A bracket that holds one plug-in rotor arm on a drone's body. Datum: the body's axis and the lower plate's top face.

- Plates at heights 0 and 129 mm; two 8 mm posts between them, 156 mm out and 26.5 mm to each side.
- Arm: its axis crosses the body's 66 mm up, rising 3°. Its metal root, 30.54 mm round with two side flats 28.4 mm apart for the lock's bushes, enters 52 mm deep, from radius 170.
- Lock: a 6 mm cross bolt 212 mm out along the arm, in two pressed steel bushes 10 mm across, 7 mm long.
- Behind the arm: a floating receptacle with a 20 mm neck and one flat, 8.3 mm above its axis, for a 3 mm panel. It floats 0.5 mm to each side.
- Its leads rise through a grommet in the upper plate, 151 mm out and 26.4 mm across under the plate.
- Tank behind: from radius 141 in a groove 80 mm wide behind the arm, from radius 165 beside the groove.
- Two arrow plates outside, ±12.5°, 88 mm up; two 2.8 mm pegs each, 24 mm apart, 6.5 mm nearer the arm.
- Load: 82 N upward, 705 mm out along the arm.
- Outdoors, wet with chemicals; 3,600 a year.

3,600 a year pay for a mould, and one moulding can be socket, outer wall and mounting flanges at once. Glass-filled nylon is stiff enough. At the socket's root the moment is 82 N × 535 mm = 44 N m, and a tube of 38 mm outside and 30.6 mm inside sees about 14 MPa. A hood above and below spreads it into the curved wall. The hood is cored out from behind to 2.2 mm, so that it doesn't sink.

A moulded bore needs draft, and a tapered bore would let the arm rock. So it is moulded with stock and then bored parallel to 30.6 mm. The 0.06 mm of play over 52 mm lets the motor move about 0.6 mm up or down from the middle, 1.2 mm in all.

Flat pads on both sides of the mouth hold the bolt's bushes, reamed in line. The wall is 3.5 mm thick and spans 18.5° to each side. Upright ribs stiffen it, and flanges reach in to 145 mm to take the posts, clear of the tank.

CAD program (CadQuery, mm):

```python
"""Socket shield.

The origin lies on the arm's axis, 170 mm out along it from the body's axis; X runs out along the arm, which rises 3 degrees.
ARM_Z, RING_Z, DECK_Z and TAB_Z are heights above the ground; the brief's zero, the lower plate's top face, is RING_TOP, 222.
"""

import math
import cadquery as cq

DIHEDRAL = 3
ARM_Z = 288  # where the arms' axes meet the hub's
HUB_R = 170
RING_Z, RING_T = 217, 5
DECK_Z, DECK_T = 351, 2.5
RING_TOP, DECK_TOP = RING_Z + RING_T, DECK_Z + DECK_T
SHIELD_HALF, SHIELD_WALL = 18.5, 3.5  # degrees to each side
SOCKET_L, SOCKET_D, SOCKET_BORE, SOCKET_TAPER = 52, 37, 30.6, 0.6  # the outside has draft; the bore is machined parallel
SOCKET_FLOOR, FLOOR_T, SOCKET_STOCK, SOCKET_LEAD = -SHIELD_WALL, 3, 0.2, 0.5
HOOD_UP, HOOD_DOWN, HOOD_W, HOOD_L, HOOD_WALL = 46, 42, 28, 37, 2.2
CREST_T, CREST_H = 2.4, 2  # the rib along the top of the hood
LOCK_U, LOCK_PAD, LOCK_PAD_H = 42, 18.7, 14
LOCK_BUSH_D = 10
FLANGE_X, FLANGE_HALF, FLANGE_T, NOTCH_HALF = 145, 36, 4, 14
RIB_Y, RIB_T = [20.5, 34.5], 2.4
POST_X = 156
POST_Y = 26.5
POST_D = 8
TAB_ANGLE = 12.5
TAB_Z = 310
PEG_D = 2.8
PEG_Y = -6.5
PEG_PITCH = 24
PANEL_FLAT = 8.3
PANEL_NECK = 20
PANEL_FLOAT = 0.5


def tan(degrees):
    return math.tan(math.radians(degrees))


def loft_x(x0, section0, x1, section1):
    """A ruled loft along X between two sketches."""
    return (
        cq.Workplane("YZ", origin=(x0, 0, 0))
        .placeSketch(section0, section1.moved(cq.Location((0, 0, x1 - x0))))
        .loft(ruled=True)
    )


def wedge_x(root, tip):
    """A drafted block along X between two rectangles (x, y0, y1, z0, z1)."""
    sections = [
        cq.Sketch().push([((y0 + y1) / 2, (z0 + z1) / 2)]).rect(abs(y1 - y0), abs(z1 - z0))
        for _, y0, y1, z0, z1 in (root, tip)
    ]
    return loft_x(root[0], sections[0], tip[0], sections[1])


def cone_x(x0, d0, x1, d1):
    return (
        cq.Workplane("XY")
        .polyline([(x0, 0), (x1, 0), (x1, d1 / 2), (x0, d0 / 2)])
        .close()
        .revolve(360, (0, 0, 0), (1, 0, 0))
    )


HUB_IN_SHIELD = cq.Location((-HUB_R, 0, 0), (0, DIHEDRAL, 0)) * cq.Location((0, 0, -ARM_Z))
TAB_PLACES = [
    cq.Location((0, 0, 0), (0, 0, s * TAB_ANGLE)) * cq.Location((HUB_R, 0, TAB_Z), (90 - 90 * s, 0, 0))
    for s in (1, -1)
]


def drum(r, z0=RING_Z - 60, z1=DECK_Z + 60):
    """A cylinder about the hub's axis, as the shield sees it."""
    place = HUB_IN_SHIELD * cq.Location((0, 0, z0), (0, 0, 180))
    return cq.Workplane(cq.Plane(place)).circle(r).extrude(z1 - z0)


def panel_section(d, play=0):
    """The receptacle's barrel; its flat clocks it in the socket's floor."""
    return cq.Sketch().circle(d / 2 + play).push([(0, PANEL_FLAT + play + 2)]).rect(d, 4, mode="s")


def socket_core():
    """The bore as moulded, with draft and stock, and the hole in its floor."""
    mouth = SOCKET_BORE - 2 * SOCKET_STOCK
    neck = (
        cq.Workplane("YZ", origin=(SOCKET_FLOOR, 0, 0))
        .placeSketch(panel_section(PANEL_NECK, PANEL_FLOAT))
        .extrude(-FLOOR_T)
    )
    return cone_x(SOCKET_FLOOR, mouth - 2 * (SOCKET_L - SOCKET_FLOOR) * tan(SOCKET_TAPER), SOCKET_L, mouth).union(neck)


def hood(inset=0):
    """Flares from a little behind the socket's mouth to the wall, above and below."""
    back = (
        cq.Sketch()
        .rect(HOOD_W - 2 * inset, HOOD_UP + HOOD_DOWN - 2.2 * inset)
        .vertices()
        .fillet(11 - inset)
        .moved(cq.Location((0, (HOOD_UP - HOOD_DOWN) / 2, 0)))
    )
    front = (
        cq.Sketch()
        .rect(HOOD_W - 10 - 2 * inset, SOCKET_D - 2 - 2.2 * inset)
        .vertices()
        .fillet(8.5 - inset)
    )
    beyond = cq.Workplane("YZ", origin=(HOOD_L - inset, 0, 0)).rect(200, 200).extrude(SOCKET_L)
    return loft_x(-8, back, SOCKET_L - 4, front).cut(beyond)


def hood_pockets():
    """The hood is cored out from behind."""
    return hood(HOOD_WALL).cut(cone_x(-9, SOCKET_D - 1.6, SOCKET_L, SOCKET_D - 0.4))


def shield_inside():
    """Flanges, ribs and the curved wall, upright in the hub."""
    inner = HUB_R - SHIELD_WALL
    inside = cq.Workplane("XY")
    for y in RIB_Y:
        for s in (1, -1):
            inside = inside.union(wedge_x(
                (HUB_R, s * (y - RIB_T / 2 - 0.1), s * (y + RIB_T / 2 + 0.1), RING_TOP + 1, DECK_Z - 1),
                (FLANGE_X + 2, s * (y - RIB_T / 2 + 0.2), s * (y + RIB_T / 2 - 0.2), RING_TOP + 1, DECK_Z - 1),
            ))
    draft = (HUB_R - FLANGE_X) * tan(1)
    lower = RING_TOP + FLANGE_T + 0.8
    for low, high, tip_high in (
        (DECK_Z - FLANGE_T, DECK_Z, DECK_Z),
        (RING_TOP, lower, lower - (HUB_R - FLANGE_X) * tan(DIHEDRAL + 1)),
    ):
        for s in (1, -1):
            inside = inside.union(wedge_x(
                (HUB_R, s * NOTCH_HALF, s * (FLANGE_HALF + 1), low, high),
                (FLANGE_X, s * (NOTCH_HALF + draft), s * (FLANGE_HALF + 1 - draft), low, tip_high),
            ))
    bound = (
        cq.Workplane("XY")
        .circle(inner + 1)
        .extrude(DECK_TOP, both=True)
        .rotate((0, 0, 0), (0, 0, 1), 180)
    )
    wall = (  # the curved wall
        cq.Workplane("XZ")
        .polyline([(inner, RING_TOP), (HUB_R, RING_TOP), (HUB_R, DECK_Z), (inner, DECK_Z)])
        .close()
        .revolve(2 * SHIELD_HALF, (0, 0, 0), (0, 1, 0))
        .rotate((0, 0, 0), (0, 0, 1), -SHIELD_HALF)
    )
    return inside.intersect(bound).union(wall)


def shield_moulding():
    inner = HUB_R - SHIELD_WALL
    crest = wedge_x(
        (-4, -CREST_T / 2, CREST_T / 2, 0, HOOD_UP + CREST_H - 2),
        (HOOD_L + 6, -CREST_T / 3, CREST_T / 3, 0, SOCKET_D / 2 + CREST_H + 1.5),
    )
    pad = LOCK_PAD + (LOCK_U + 13) * tan(SOCKET_TAPER)
    tip, half = LOCK_PAD - 3 * tan(SOCKET_TAPER), LOCK_PAD_H / 2
    seats = wedge_x(  # seats for the bolt's bushes
        (-8, -pad, pad, -half - 0.5, half + 0.5),
        (SOCKET_L - 1, -tip, tip, 0.5 - half, half - 0.5),
    )
    return (
        cone_x(-8, SOCKET_D + 2 * (SOCKET_L + 8) * tan(SOCKET_TAPER), SOCKET_L, SOCKET_D)
        .union(hood())
        .union(crest)
        .union(seats)
        .cut(drum(inner + 1))
        .union(cq.Workplane(obj=shield_inside().val().moved(HUB_IN_SHIELD)))
        .union(cone_x(SOCKET_FLOOR - FLOOR_T, SOCKET_D, -1, SOCKET_D + 1))  # the floor that carries the receptacle
        .cut(hood_pockets())
        .cut(socket_core())
    )


BUSH_SEAT = (cq.Location((LOCK_U, LOCK_PAD + 1, 0), (-90, 0, 0)), LOCK_BUSH_D, 2 * LOCK_PAD + 4)  # reamed in line through both walls
SHIELD_HOLES = [  # mouth, pointing out of the hole; diameter; depth
    *[
        (HUB_IN_SHIELD * cq.Location((POST_X, y, z), (turn, 0, 0)), POST_D + 0.1, 2 * FLANGE_T + 1)
        for y in (-POST_Y, POST_Y)
        for z, turn in ((DECK_Z, 0), (RING_TOP, 180))
    ],
    *[
        (HUB_IN_SHIELD * tab * cq.Location((0, PEG_Y, z), (0, 90, 0)), PEG_D + 0.2, SHIELD_WALL + 1.5)
        for tab in TAB_PLACES
        for z in (-PEG_PITCH / 2, PEG_PITCH / 2)
    ],
]

bore = (  # the bore and its lead-in
    cq.Workplane("XY")
    .polyline([
        (SOCKET_FLOOR, 0),
        (SOCKET_L, 0),
        (SOCKET_L, SOCKET_BORE / 2 + SOCKET_LEAD),
        (SOCKET_L - SOCKET_LEAD, SOCKET_BORE / 2),
        (SOCKET_FLOOR, SOCKET_BORE / 2),
    ])
    .close()
    .revolve(360, (0, 0, 0), (1, 0, 0))
)
shield = shield_moulding().cut(bore)
for mouth, d, depth in (BUSH_SEAT, *SHIELD_HOLES):
    shield = shield.cut(cq.Workplane(cq.Plane(mouth)).workplane(offset=1).circle(d / 2).extrude(-(depth + 1)))

result = shield
```
